In an air slide, a ball guide steers the table and two piston rods push it. If the rods were fixed rigidly, any misalignment would load the balls. This coupling passes the force and lets each rod float.

- Rod: 6 mm, with an M3 thread 6.8 mm deep in its flat end.
- End plate: 8 mm thick. Its rear face lies 1.5 mm ahead of the rod's end.
- The plate has a slot, open downward, 6.6 mm wide through its rear 5 mm and 10.6 mm wide through its front 3 mm. It is lowered over the coupling after that is tightened.
- Wanted play: 0.3 mm each way across, 0.2 mm along.
- Nothing may stand in front of the plate.
- Forces: 79 N pushing; about 221 N pulling in a stop.
- It is tightened from the front with a key.
- Two go in each slide: 12,000 a year.

A spool does the job: a flange pushes on the plate's rear face and a head pulls on the step inside the slot. It is turned from stainless steel 303.

The neck is 6 mm across in the 6.6 mm slot, and the head 10 mm in the 10.6 mm one, which gives 0.3 mm each way. The neck is 5.2 mm long over the 5 mm step, which gives the 0.2 mm along. The flange is 1.3 mm thick, so it fits between rod and plate. With a head of 2.3 mm, the front face stays at least 0.5 mm inside the plate.

Chamfers of 0.5 mm on the facing edges of head and flange guide the plate between them as it comes down.

The M3 stud is 6 mm long. Its relief, 2.3 mm across, is the weakest section: 221 / 4.15 = 53 MPa. A 2.5 mm hexagon is broached into the head, over a drilled hole that leaves 1 mm for the chips.

The part in build123d (millimetres):

```python
"""Floating bush. Origin: the face that seats on the rod."""

import math
from build123d import *

LEAD_IN = 0.3
DRILL_POINT = 140
PLATE_T = 8
FORK_DEPTH = 3
BUSH_HEAD_D, BUSH_HEAD, BUSH_SOCKET, BUSH_SOCKET_DEPTH = 10, 2.3, 2.5, 2.5
BUSH_DISH_D, BUSH_DISH, BUSH_LEAD = 5.5, 0.2, 0.5  # a dish round the socket; chamfers that lead the fork between head and flange
BUSH_NECK_D, BUSH_NECK, BUSH_FLANGE_D, BUSH_FLANGE = 6, PLATE_T - FORK_DEPTH + 0.2, BUSH_HEAD_D, 1.3
BUSH_STUD, BUSH_RELIEF_D, BUSH_RELIEF, CHIP_ROOM = 6, 2.3, 1, 1
DOWN = (Align.CENTER, Align.CENTER, Align.MAX)


def point_length(d):
    return d / 2 / math.tan(math.radians(DRILL_POINT / 2))


def bored(d, depth, mouth=0):
    """A flat-bottomed or through hole with a chamfered mouth, down from each current location."""
    Cylinder(d / 2, depth, align=DOWN, mode=Mode.SUBTRACT)
    if mouth:
        Cone(d / 2, d / 2 + mouth, mouth, align=DOWN, mode=Mode.SUBTRACT)


def drilled(d, depth, mouth=0):
    """A blind hole that ends in the drill's point."""
    bored(d, depth, mouth)
    with Locations((0, 0, -depth)):
        Cone(0, d / 2, point_length(d), align=DOWN, mode=Mode.SUBTRACT)


def half_section(points):
    """The (radius, z) outline of a round piece."""
    with BuildSketch(Plane.XZ, mode=Mode.PRIVATE) as outline:
        with BuildLine():
            Polyline(*points, close=True)
        make_face()
    return outline.sketch


flange, neck, head, c = BUSH_FLANGE_D / 2, BUSH_NECK_D / 2, BUSH_HEAD_D / 2, LEAD_IN
under = BUSH_FLANGE + BUSH_NECK
top = under + BUSH_HEAD
with BuildPart() as bush:
    revolve(half_section([(0, -BUSH_STUD), (1.1, -BUSH_STUD), (1.5, 0.4 - BUSH_STUD), (1.5, -BUSH_RELIEF), (BUSH_RELIEF_D / 2, -BUSH_RELIEF), (BUSH_RELIEF_D / 2, 0),
                          (flange - c, 0), (flange, c), (flange, BUSH_FLANGE - BUSH_LEAD), (flange - BUSH_LEAD, BUSH_FLANGE), (neck, BUSH_FLANGE),
                          (neck, under), (head - BUSH_LEAD, under), (head, under + BUSH_LEAD), (head, top - c), (head - c, top), (0, top)]), axis=Axis.Z)
    with BuildSketch(Plane.XY.offset(top)):
        RegularPolygon(BUSH_SOCKET / 2, 6, major_radius=False)
    extrude(amount=-BUSH_SOCKET_DEPTH, mode=Mode.SUBTRACT)
    with Locations((0, 0, top)):
        drilled(BUSH_SOCKET, BUSH_SOCKET_DEPTH + CHIP_ROOM)
        bored(BUSH_DISH_D, BUSH_DISH)

result = bush.part
```
